Two of these tie the side plates of a robot's upper arm into a box; that makes 200 a year. The shoulder lifts them at every move, so grams count.

Measure x from the shoulder axis and z from the middle of the arm. The plates' inner faces are at z ±32. Each has a groove for the web, 6.1 wide and 1.5 deep, from x 48 to 214. M3 screws come through the plates into the web's edges at x 56, 130 and 194. Between the webs both plates have large windows; the near plate's runs from x 56 to 212 and is up to 58 mm wide.

On the inner side of one web sit two cable saddles, 14 × 9 mm, at x 58 and 160 on the centre line. Each is held by an M3 screw that reaches 6 mm below the saddle.

With the payload held out sideways, the box is twisted by about 3 N m.

The grooves want a 6 mm plate, 166 mm long and 67 mm wide, so that 1.5 mm of each edge sits in a groove. It is milled from 6061-T6.

The twist is small. The plates' windows leave the box open, so let the webs carry it alone: 68 mm apart, they take 3,000 / 68 = 44 N each along z, one toward each plate. Over the full 166 mm that bends a wall 2.5 mm thick and 67 mm wide with 44 × 166 / (2.5 × 67² / 6) = 3.9 N/mm². 6061-T6 yields at about 240, so a thin wall carries that. Two pockets, 42 mm wide, therefore go down to a 2.5 mm floor and take about 47 g out of 180.

Full thickness stays where screws need it. The edge rims are 12.5 mm wide, for M3 threads 9 mm deep. Lands at x 48 to 68 and 150 to 170 carry the saddles, with M3 threads right through the 6 mm. Both webs get them, so one piece serves both sides.

The pockets are milled first; both edges are then drilled and tapped in a jig.

The part in build123d (millimetres):

```python
"""Arm web."""

import math
from build123d import *

PITCH = {2: 0.4, 2.5: 0.45, 3: 0.5, 4: 0.7, 5: 0.8, 6: 1}


def grid(us, vs):
    return [(u, v) for u in us for v in vs]


def both(size):
    return -size, size


ARM_IN = 32
WEB_FROM = 48
WEB_TO = 214
WEB_THICK = 6
WEB_GROOVE = 1.5
WEB_SCREWS = (56, 130, 194)
WEB_SADDLES = (58, 160)
CUT = Mode.SUBTRACT


def outline(corners):
    """A face from corners (u, v), or (u, v, radius) where they are rounded."""
    with BuildSketch() as sketch:
        Polygon(*[c[:2] for c in corners], align=None)
        for u, v, radius in (c for c in corners if len(c) > 2 and c[2]):
            fillet(sketch.vertices().sort_by_distance((u, v, 0))[0], radius)
    return sketch.face()


def rectangle(u0, u1, v0, v1, radius=0):
    return outline([(u0, v0, radius), (u1, v0, radius), (u1, v1, radius), (u0, v1, radius)])


def chamfered(corners):
    """The corners of a turned outline, with its chamfers drawn out."""
    points = []
    for before, corner, after in zip(corners[-1:] + corners[:-1], corners, corners[1:] + corners[:1]):
        here = Vector(corner[:2])
        points += [tuple(here + (Vector(other[:2]) - here).normalized() * corner[2])[:2] for other in (before, after)] if len(corner) > 2 else [corner]
    return points


def prism(face, start, end, axis="Z", mode=Mode.ADD):
    """Extrudes a face along an axis; u and v are the other two axes in the order x, y, z."""
    low = min(start, end)
    plane = {"X": Plane.YZ.offset(low), "Y": Plane.XZ.offset(-low), "Z": Plane.XY.offset(low)}[axis]
    return extrude(plane * face, abs(end - start), dir=[float(axis == a) for a in "XYZ"], mode=mode)


def turned(corners, mode=Mode.ADD):
    return revolve(Plane.XZ * outline(chamfered(corners)), Axis.Z, mode=mode)


def spots(way, level, points):
    """Places on a face that looks along way ("+Z", "-X"), with their z out of the face."""
    k = "XYZ".index(way[1])
    return [Location(Plane((*p[:k], level, *p[k:]), z_dir=[float(way[0] + "1") * (i == k) for i in range(3)])) for p in points]


def both_faces(half, points, axis="Z"):
    return spots("-" + axis, -half, points) + spots("+" + axis, half, points)


def holes(places, steps, above=0):
    """Cuts a stepped hole at each place; steps are (diameter, depth)."""
    corners = [(0, above), *([(steps[0][0] / 2, above)] if above else []), *[(d / 2, -depth) for d, depth in steps]]
    tool = turned(corners + ([(0, corners[-1][1])] if corners[-1][0] else []), Mode.PRIVATE)
    with Locations(*places):
        add(tool, mode=CUT)


def drill_point(d, depth):
    return [(d, depth), (0, depth + d / 2 * math.tan(math.radians(20)))]


def tapped(places, d, depth, blind=True):
    core = d - PITCH[d]
    holes(places, [(d, 0), (d, depth), *([(core, depth), *drill_point(core, depth + 2 * PITCH[d])] if blind else [])])


half = ARM_IN + WEB_GROOVE
with BuildPart() as web:
    prism(rectangle(WEB_FROM, WEB_TO, *both(half)), *both(WEB_THICK / 2), "Y")
    for start, end in ((WEB_SADDLES[0] + 10, WEB_SADDLES[1] - 10), (WEB_SADDLES[1] + 10, WEB_TO - 5)):
        prism(rectangle(start, end, *both(21), 7), -0.5, WEB_THICK, "Y", CUT)
    tapped(both_faces(half, grid(WEB_SCREWS, [0])), 3, 9)
    tapped(spots("+Y", WEB_THICK / 2, grid(WEB_SADDLES, [0])), 3, WEB_THICK, blind=False)

result = web.part
```
